- 400 a year, two per machine.
- The pin is the hinge of a sprung wheel arm on an indoor robot. The arm swings slowly, 8 degrees down and 5 degrees up.
- Datum: the middle of the hinge, on its axis.
- Fork: two 4 mm steel cheeks with their inner faces 29.3 mm either side of the datum, each with a reamed 12 mm hole.
- Arm: two plastic bushes, bore 12.04 mm, 12 mm long, centred 23 mm either side. Their flanges take up 58 mm between the cheeks.
- Load: up to 500 N across each bush when the tyre scrubs in a turn, and 100 N along the axis, which the cheeks take.
- Wet floors, dust and disinfectant reach it. A dealer must be able to take it out with hand tools.

Strength hardly matters here. The middle of each bush lies 8.3 mm from the middle of its cheek, so 500 N bends the pin with 4.2 N m, about 25 MPa on 12 mm. The bushes set the diameter, and I turn it to 11.96 mm, which runs freely in them and slides through the reamed cheeks.

Free-cutting stainless 303 needs no plating, so nothing can wear off under the plastic or change the fit, and damp does not rust it.

For removal I hold it with a push-on retaining clip at each end instead of a head or a rivet. The grooves are 1.25 mm wide and 10 mm across at the bottom, and start 33.7 mm from the middle, 0.4 mm outside the cheeks. Three millimetres remain beyond each groove, which makes the pin 76 mm long. Both ends have a 0.5 mm chamfer to find the bushes.

The part in OpenSCAD (millimetres):

```openscad
// Pivot pin.

$fn = 96;

BOSS_L = 56;
PIVOT_D = 12;
FORK_T = 4;
FORK_GAP = BOSS_L + 2.6;
FORK_HALF = FORK_GAP / 2 + FORK_T;
CLIP_HALF = FORK_HALF + 0.4;
PIVOT_HALF = FORK_HALF + 4.7;

// Revolves a closed profile of [diameter, z] about z.
module turned(profile) {
    rotate_extrude()
        polygon([for (p = profile) [p[0] / 2, p[1]]]);
}

module shaft(d, start, end, edge = 0.5) {
    turned([
        [0, start], [d - 2 * edge, start], [d, start + edge],
        [d, end - edge], [d - 2 * edge, end], [0, end]
    ]);
}

module groove(d, start, width) {
    turned([[d, start], [2 * d, start], [2 * d, start + width], [d, start + width]]);
}

difference() {
    shaft(PIVOT_D - 0.04, -PIVOT_HALF, PIVOT_HALF);
    for (start = [CLIP_HALF, -CLIP_HALF - 1.25])
        groove(10, start, 1.25);  // DIN 6799
}
```
